Each time a household robot backs into its dock, a sprung pad presses on this contact, which takes 2 A at 16.8 V and lies beside water couplings. It is glued to a flat land 20 mm wide and 16 mm high in a plastic wall, where two upright slots of at least 1.8 x 6.3 mm are centred 6.45 mm to either side of its middle. The wall is 3.4 mm thick at the slot nearer the robot's middle and 4.4 mm at the outer one, where a lead is joined to the contact from behind. With two in a robot, 400,000 are needed a year.

At 400,000 a year, a progressive die that notches, bends and cuts off from strip is the cheapest way. Phosphor bronze of 0.5 mm conducts well enough and is stiff under the pad. Gold plating keeps the face from corroding near the water.

The face is 14 mm wide overall, of which 10 x 12 mm is flat, so the robot may park a few millimetres off. Two legs fold back through the slots and keep the contact from turning. They are 6 mm wide, for the 6.3 mm slots.

Each leg is 8 mm deep from the front face. After the 0.5 mm face and the wall, about 4 mm of the inner leg and 3 mm of the outer one stand out behind, enough to join the lead to the outer one. The bends have an inside radius of 1.5 mm, three times the thickness, so hard strip does not crack, and their round edges let the dock's pad slide on.

The model, in CadQuery:

```python
"""Charging contact. A plate with two legs, which are pushed through the robot's wall.

The origin is in the middle of the front face; y is up, and the legs point along z, into the robot.
"""

import cadquery as cq

CONTACT, CONTACT_T, CONTACT_LEG = (14, 12), 0.5, (6, 8)

(w, h), t, (leg, reach) = CONTACT, CONTACT_T, CONTACT_LEG

inside = (
    cq.Workplane("XY", origin=(0, 0, t))
    .box(w - 2 * t, leg, reach - t, centered=(True, True, False))
    .edges("|Y and <Z")
    .fillet(3 * t)
)
legs = (
    cq.Workplane("XY")
    .box(w, leg, reach, centered=(True, True, False))
    .edges("|Y and <Z")
    .fillet(4 * t)
    .cut(inside)
)
plate = (
    cq.Workplane("XY")
    .box(w - 8 * t, h, t, centered=(True, True, False))
    .edges("|Z")
    .fillet(1)
)

result = legs.union(plate)
```
